Each arm of a small drone shows a light underneath so that the pilot can keep it in sight, and 240,000 of these lenses a year bring that light out. The lens sits in a 3.06 mm hole through the arm cover's 1 mm floor; above the floor's inner face the lamp board's underside is at 1.2 mm, with a light source of 1.6 × 0.8 mm hanging from it down to 0.5 mm. It must stay in place through hard landings and be visible from the side as well as from below.

Clear polycarbonate passes the light and stands knocks, and moulding gives the polished faces directly.

A 4.2 mm flange, 1 mm thick, lies on the inside of the floor. It is wider than the hole, so the lens cannot fall out even if its cement lets go, and it leaves 0.2 mm under the lamp board.

The 3 mm stem fills the hole and stands 0.5 mm proud, with a rounded end that sends some light sideways. A pocket about 2.3 mm wide and 0.8 mm deep in the flange takes in the light source with 0.3 mm to spare below it, so that most of the light enters the lens instead of the arm.

The model, in CadQuery:

```python
"""Lamp lens."""

import cadquery as cq

THIN = 1.0
LENS_D = 3
LENS_FLANGE = 4.2

lens = (
    cq.Workplane("XY")
    .circle(LENS_FLANGE / 2)
    .extrude(THIN)
    .faces("<Z")
    .workplane()
    .circle(LENS_D / 2)
    .extrude(THIN + 0.5)
    .faces("<Z")
    .edges()
    .fillet(0.5)
)

# the lamp shines into this pocket
pocket = (
    cq.Workplane("XZ")
    .polyline([(0, 0.2), (2.2 / 2, 0.2), (2.3 / 2, THIN), (0, THIN)])
    .close()
    .revolve(360, (0, 0), (0, 1))
)

result = lens.cut(pocket)
```
